This pinion drives the output wheel of a servo and is itself turned by a larger wheel fixed on it. Heights are from the top of the gear below, on the same pin.

- Runs freely on a fixed, hardened pin, 2 m6.
- Output wheel: module 0.4, 43 teeth, 20°, shift −0.35, centres 11 mm, face z 0.4 to 4.4. Ratio 43:12.
- Driving wheel: 2.5 mm thick, z 4.9 to 7.4. Its socket is broached to suit the pinion's own teeth, with a Ø4.4 pilot and Ø5.19 across the tooth pockets.
- A brass thrust face lies above, at z 7.7; 0.3 mm of end float is wanted.
- At stall it passes 0.6 N m, with 228 N on the teeth; it turns at up to 260 rpm, greased.
- Bores under 3 mm cannot be ground or lapped in this shop.
- Yearly need: 5,000.

With 228 N on a 4 mm face at module 0.4, the tooth roots see some 430 MPa at a form factor of a third. That calls for case-hardened 16MnCr5, turned and hobbed.

Twelve teeth would be undercut by the hob; a shift of +0.35 avoids that, matches the wheel and lifts the root to 4.08 mm. Over the bore that leaves 1 mm of wall. The bore is reamed to 2.03 mm before hardening, because nothing can correct it afterwards, and I accept the play.

The full teeth are 4.6 mm long, so they still cover 3.8 mm of the output wheel when the gear floats up. Beyond them the same teeth are turned down to 5.2 mm for 2.5 mm. The driving wheel presses on there up to the shoulder, and the teeth carry the torque. The other end is a 3 mm thrust face, 0.3 mm high, which keeps the rubbing radius small.

CAD program (CadQuery, mm):

```python
"""Third pinion, upside down: z = 0 is its upper end, where the driving wheel sits, 7.4 above the gear below.

The constants that end in _Z are heights from the servo's base; the top of the gear below is THIRD_Z.
"""

import math
import cadquery as cq


class Gear:
    """Involute teeth; shift is in modules, and backlash comes off each tooth."""

    def __init__(self, module, teeth, shift, backlash):
        self.module = module
        self.teeth = teeth
        self.shift = shift
        self.backlash = backlash

    @property
    def tip(self):
        return self.module * (self.teeth + 2 + 2 * self.shift)

    @property
    def root(self):
        return self.module * (self.teeth - 2.5 + 2 * self.shift)


PRESSURE_ANGLE, SHIFT = 20, 0.35
SLOW_BACKLASH = 0.008
THIRD_PINION = Gear(0.4, 12, SHIFT, SLOW_BACKLASH)
SMALL_EDGE = 0.1
CEILING_Z = 33.8
PIN_BORE = 2.03  # reamed before hardening and not lapped after: no wheel enters a bore under 3
BUSH_SEAT_DEPTH = 2.2
BUSH_L = 2.4
UPPER_THRUST_Z = CEILING_Z + BUSH_SEAT_DEPTH - BUSH_L
NEST_Z = 22.6
GEAR_FLOAT = 0.3  # end float, left under the brass thrust face
FIRST_HUB_H = 0.3
FIRST_FACE = 1
FIRST_STUB_L = 1.2
FIRST_PINION_L = 3.2
FIRST_Z = NEST_Z + FIRST_HUB_H + FIRST_FACE - FIRST_STUB_L
THIRD_Z, THIRD_TOP_Z = FIRST_Z + FIRST_PINION_L, UPPER_THRUST_Z - GEAR_FLOAT
THIRD_STUB_D = 5.2
THIRD_FACE = 2.5
THIRD_THRUST_D = 3
THIRD_THRUST_H = 0.3


def polar(radius, angle):
    return radius * math.cos(angle), radius * math.sin(angle)


def half_tooth(gear, radius):
    """Half the angle that a tooth takes at this radius."""
    pressure, pitch = math.radians(PRESSURE_ANGLE), gear.module * gear.teeth / 2
    thick = gear.module * (math.pi / 2 + 2 * gear.shift * math.tan(pressure)) - gear.backlash
    roll = math.acos(min(1, pitch * math.cos(pressure) / radius))
    return thick / (2 * pitch) + math.tan(pressure) - pressure - math.tan(roll) + roll


def teeth_outline(gear):
    """All teeth, the first on +x; they run a little past the tip circle, which the blank gives."""
    root, tip, step = gear.root / 2, gear.tip / 2 + 0.03 * gear.module, math.tau / gear.teeth
    radii = [root + (tip - root) * k / 5 for k in range(6)]
    outline = cq.Workplane("XY")
    for k in range(gear.teeth):
        rise, fall = ([polar(r, k * step + side * half_tooth(gear, r)) for r in radii] for side in (-1, 1))
        outline = (
            outline.spline(rise)
            .lineTo(*fall[-1])
            .spline(fall[::-1])
            .lineTo(*polar(root, (k + 1) * step - half_tooth(gear, root)))
        )
    return outline.close()


length = THIRD_TOP_Z - THIRD_Z

blank = (
    cq.Workplane("XY")
    .circle(THIRD_STUB_D / 2)
    .extrude(THIRD_FACE)
    .faces(">Z")
    .workplane()
    .circle(THIRD_PINION.tip / 2)
    .extrude(length - THIRD_FACE - THIRD_THRUST_H)
    .faces("<Z or >Z")
    .edges()
    .chamfer(SMALL_EDGE)
    .faces(">Z")
    .workplane()
    .circle(THIRD_THRUST_D / 2)
    .extrude(THIRD_THRUST_H)
    .faces(">Z")
    .workplane()
    .hole(PIN_BORE)
    .faces("<Z or >Z")
    .edges(cq.selectors.RadiusNthSelector(0))  # the mouths of the bore
    .chamfer(SMALL_EDGE)
)

result = blank.intersect(teeth_outline(THIRD_PINION).extrude(length))
```
